First gear of a robot's drive, on the shaft of a brushed motor. Distances run outward from the motor's mounting face.

- Shaft: 3.175 mm, ends at 17 mm, with a flat 0.3 mm deep from 5.5 mm to its end.
- The motor's 13 mm boss reaches 4.5 mm.
- Mating gear: nylon, module 0.8, 84 teeth, profile shift -0.4 to leave room for swelling, from 10.5 to 16.5 mm. Its axis is fixed 41.2 mm away.
- A cover closes the space at 21 mm.
- Torque: 0.06 N m continuous. At most 0.23 N m, when one motor alone makes the clutch behind the gear slip.
- Speed: up to 33,000 rpm.
- Dry running, some dust. It must come off with a hex key.
- 80 a year.

The centres leave no choice of size: 2 x 41.2 / 0.8 - 84 = 19 teeth.

Strength isn't the problem. 0.23 N m at 7.6 mm radius is 30 N on a tooth, about 20 MPa at its root. Wear is: each of these teeth meets the nylon gear 4.4 times as often as a tooth of that gear does, with no oil. So I hob it from 42CrMo4 steel.

The teeth are 7 mm wide for a 6 mm gear, from 10.2 to 17.2 mm, so a small error along the shaft doesn't lose contact. The space behind them takes a hub, 12 mm across and 5.5 mm long, that starts 0.2 mm clear of the motor's boss. An M3 set screw through it presses on the shaft's flat. The bore is reamed to 3.2 mm, close enough to run true and still slide off.

CAD program (FreeCAD, mm):

```python
"""Motor pinion. z runs outward from the hub's end, which lies 4.7 mm from the motor's mounting face."""

import math
import FreeCAD as App
import Part
from FreeCAD import Vector

SPUR_MODULE = 0.8
MOTOR_TEETH = 19
BACKLASH = 0.1
PINION_BORE = 3.2
PINION_HUB, PINION_W = (12, 5.5), 7
X = Vector(1, 0, 0)
Z = Vector(0, 0, 1)


def polar(radius, angle):
    return radius * math.cos(math.radians(angle)), radius * math.sin(math.radians(angle))


def half_tooth(module, teeth, radius, backlash):
    """Half the angle, in degrees, of a 20 degree involute tooth at a radius."""
    involute = lambda a: math.tan(a) - a
    pitch, pressure = module * teeth / 2, math.radians(20)
    roll = math.acos(min(pitch * math.cos(pressure) / radius, 1))
    return math.degrees((math.pi * module / 2 - backlash) / (2 * pitch) + involute(pressure) - involute(roll))


def gear_outline(module, teeth, z=0, shift=0):
    """Involute spur teeth, the first one on +x."""
    pitch = module * teeth / 2
    root, tip = pitch - (1.25 - shift) * module, pitch + (1 + shift) * module
    thinning = BACKLASH - 2 * shift * module * math.tan(math.radians(20))
    foot = max(root, pitch * math.cos(math.radians(20)))
    radii = (foot, (foot + tip) / 2 - 0.15 * module, tip)
    flank = [(r, half_tooth(module, teeth, r, thinning)) for r in radii]
    base = flank[0][1]
    edges = []
    for k in range(teeth):
        at = lambda r, a: Vector(*polar(r, 360 * k / teeth + a), z)
        if foot > root:
            edges.append(Part.LineSegment(at(root, -base), at(foot, -base)).toShape())
        edges.append(Part.Arc(*[at(r, -a) for r, a in flank]).toShape())
        edges.append(Part.LineSegment(at(tip, -flank[2][1]), at(tip, flank[2][1])).toShape())
        edges.append(Part.Arc(*[at(r, a) for r, a in reversed(flank)]).toShape())
        if foot > root:
            edges.append(Part.LineSegment(at(foot, base), at(root, base)).toShape())
        edges.append(Part.LineSegment(at(root, base), at(root, 360 / teeth - base)).toShape())
    return Part.Face(Part.Wire(edges))


hub = Part.makeCylinder(PINION_HUB[0] / 2, PINION_HUB[1])
gear = gear_outline(SPUR_MODULE, MOTOR_TEETH, PINION_HUB[1]).extrude(Z * PINION_W)
pinion = hub.fuse(gear).removeSplitter()
pinion = pinion.cut(Part.makeCylinder(PINION_BORE / 2, PINION_HUB[1] + PINION_W + 2, Vector(0, 0, -1)))
pinion = pinion.cut(Part.makeCylinder(3 / 2, 7, Vector(0, 0, PINION_HUB[1] / 2), X))

result = pinion
Part.show(result)
```
